Background: the cart of a flat-packed gas barbecue has two front legs with nothing between them under the firebox. This part closes that opening and stops the legs from leaning sideways when the cart is pushed.

Requirements, heights from the floor:
- Fits between the legs' inner side faces, 630 mm apart, with its front level with the legs' front faces.
- Fixes to M5 rivet nuts set flush in those inner faces, 10 mm behind the front, at heights 467 and 690 mm on each leg.
- A lower panel ends at 446 mm and the firebox begins at 715 mm.
- Takes about 90 N sideways in its own plane.
- Rain and splashed fat.
- 20,000 a year; the buyer fits it from the front, then its screws from behind.

The sideways push runs in the plane of the panel, where thin sheet is strong: 90 N over 268 x 0.6 mm is under 1 MPa. So 0.6 mm DC01 is enough, as long as it stays flat.

For that I turn all four edges back by 20 mm. The end flanges lie on the legs and have two 6 mm holes each, 223 mm apart and 10 mm behind the face. The top and bottom lips stiffen the long edges.

The face is 629 mm wide and runs from 446 to 714 mm. It meets the lower panel and leaves 1 mm under the firebox. No screw shows from the front.

Powder adds nearly 0.1 mm at each end, so a face as wide as the 630 mm gap between the legs would be some 0.2 mm too wide to slide in. At 629 mm the coated panel has some 0.8 mm to spare; the screws then draw the thin end flanges out to the legs.

The panel is pierced and blanked from coil, flanged and powder coated. The turned edges stop short of each other at the corners, so each bends freely.

CAD program (CadQuery, mm):

```python
"""Upper panel, lying on its front face: y runs up the cart from 580 mm above the floor, z to the rear."""

import cadquery as cq

THIN = 0.6
BEND_R = 1
FLANGE = 20
M5_HOLE = 6
SPAN = 315
PANEL_PLAY = 0.5  # at each end, so that the coated panel slides in between the legs
SEAM_Z = 412
SPLICE_ZS = (SEAM_Z - 20, SEAM_Z + 20)
PANEL_SEAM_Z, PANEL_TOP = 446, 714
PANEL_SCREW_ZS = (145, 467, 690)


def channel(length, width, height, t):
    """Sheet on z = 0, bent up at both ends of its length."""
    outer = (
        cq.Workplane("XY")
        .box(length, width, height, centered=(True, True, False))
        .edges("|Y and <Z")
        .fillet(BEND_R + t)
    )
    inner = (
        cq.Workplane("XY", origin=(0, 0, t))
        .box(length - 2 * t, width, height - t, centered=(True, True, False))
        .edges("|Y and <Z")
        .fillet(BEND_R)
    )
    return outer.cut(inner)


def pan(length, width, lip, t, holes=()):
    """A panel on z = 0 with a flange at each end and a lip at each side; holes: (y, d) in both flanges."""
    back = BEND_R + t
    flanges = channel(length, width - 2 * back, FLANGE, t)
    lips = channel(width, length - 2 * back, lip, t).rotate((0, 0, 0), (0, 0, 1), 90)
    panel = flanges.union(lips)
    for place, d in holes:
        panel = panel.cut(
            cq.Workplane("YZ").center(place, FLANGE / 2).circle(d / 2).extrude(length, both=True)
        )
    return panel


low = PANEL_SEAM_Z
high = PANEL_TOP

holes = [(z - (low + high) / 2, M5_HOLE) for z in PANEL_SCREW_ZS + SPLICE_ZS if low < z < high]

result = pan(2 * (SPAN - PANEL_PLAY), high - low, FLANGE, THIN, holes)
```
